Please design the upper half of a hand-held remote control, 50,000 a year. The remote also nests in a machine's top, in an oval opening of 37.7 by 103.7 mm.

Datum is the centre of the joint with the lower half; y runs lengthwise, z up. The lower half's rim is an ellipse of 37 by 103 mm with a 1.5 mm wall. Its two screw seats face up at y ±45, z −1.5, and 2.2 mm tapping screws rise through them to z 3.5. A rubber key mat lies on the circuit board and needs holding down at z 3.5; mat and board end at y ±42.4. The outer face must be at z 5, flush with the machine.

The mat's keys stand up to z 5.3 and move 0.6 mm. Four are 5.6 mm across, at (0, 37), (±5.2, 26) and (0, 14.5). Eight are 7.4 mm across: at x ±10.4 for y 15, −0.5 and −16, and at x 0 for y −0.5 and −16. It will be dropped.

Drops and thin walls point to PC-ABS, moulded with a straight pull and gated on the rim.

The outside follows the lower half's ellipse, which leaves 0.35 mm all round in the machine's opening, and leans in by 1°, so the part draws out of its mould. The wall is 1.5 mm, which puts the inner face at z 3.5, just where the mat must be held. Inside corners get a radius of 0.5 mm, and the upper edge a 0.5 mm chamfer for the hand.

Each key hole is 0.4 mm larger than its key, so a key pressed off-centre still returns. Between the large holes 2.6 mm of plastic remains.

Two bosses of 4.6 mm run down past the joint to z −1.5 and land on the screw seats. Tightening the screws therefore clamps plastic on plastic instead of bending the shell. Their 1.9 mm holes end at z 4, half a millimetre beyond the screws, and leave 1 mm of skin above.

CAD program (FreeCAD, mm):

```python
"""Remote top. The joint with the lower half, the brief's z 0, lies at z 75 here."""

import math
import FreeCAD as App
import Part
from FreeCAD import Vector

DRAFT = 0.6
SMALL_PILOT = 1.9
TOP_Z = 80
REMOTE_A, REMOTE_B = 18.5, 51.5
REMOTE_Z = 70
REMOTE_SPLIT = 75
REMOTE_WALL = 1.5
ARROW_KEYS, ARROW_D = [(0, 37), (-5.2, 26), (5.2, 26), (0, 14.5)], 5.6
MODE_KEYS, MODE_D = [(x, y) for y in (15, -0.5, -16) for x in (-10.4, 0, 10.4) if (x, y) != (0, 15)], 7.4
REMOTE_SCREWS = [(0, -45), (0, 45)]


def pad(points, diameter, start, end, draft=DRAFT):
    """Round posts from one height to another; they narrow by the draft on the way."""
    height = abs(end - start)
    lean = height * math.tan(math.radians(draft))
    axis = Vector(0, 0, 1 if end > start else -1)
    return [Part.makeCone(diameter / 2, diameter / 2 - lean, height, Vector(x, y, start), axis) for x, y in points]


def holes(points, diameter, start, end):
    return [Part.makeCylinder(diameter / 2, end - start, Vector(x, y, start)) for x, y in points]


def ellipse(grow, z):
    curve = Part.Ellipse(Vector(0, REMOTE_B + grow, z), Vector(-REMOTE_A - grow, 0, z), Vector(0, 0, z))
    return Part.Wire([curve.toShape()])


def oval(grow, start, end):
    """The remote's ellipse, grown all round, drafted from one height to another."""
    lean = grow - abs(end - start) * math.tan(math.radians(1))
    return Part.makeLoft([ellipse(grow, start), ellipse(lean, end)], True, True)


def edges_at(shape, z):
    return [e for e in shape.Edges if abs(e.CenterOfMass.z - z) < 0.01]


top = oval(0, REMOTE_SPLIT, TOP_Z)
top = top.makeChamfer(0.5, edges_at(top, TOP_Z))
top = top.cut(oval(-REMOTE_WALL, REMOTE_SPLIT - 0.5, TOP_Z - REMOTE_WALL))
top = top.makeFillet(0.5, edges_at(top, TOP_Z - REMOTE_WALL))
top = top.fuse(pad(REMOTE_SCREWS, 4.6, TOP_Z - 1, REMOTE_Z + 3.5)).removeSplitter()
top = top.cut(holes(REMOTE_SCREWS, SMALL_PILOT, REMOTE_Z, TOP_Z - 1))
top = top.cut(holes(ARROW_KEYS, ARROW_D + 0.4, REMOTE_SPLIT, TOP_Z))
top = top.cut(holes(MODE_KEYS, MODE_D + 0.4, REMOTE_SPLIT, TOP_Z))

result = top
Part.show(result)
```
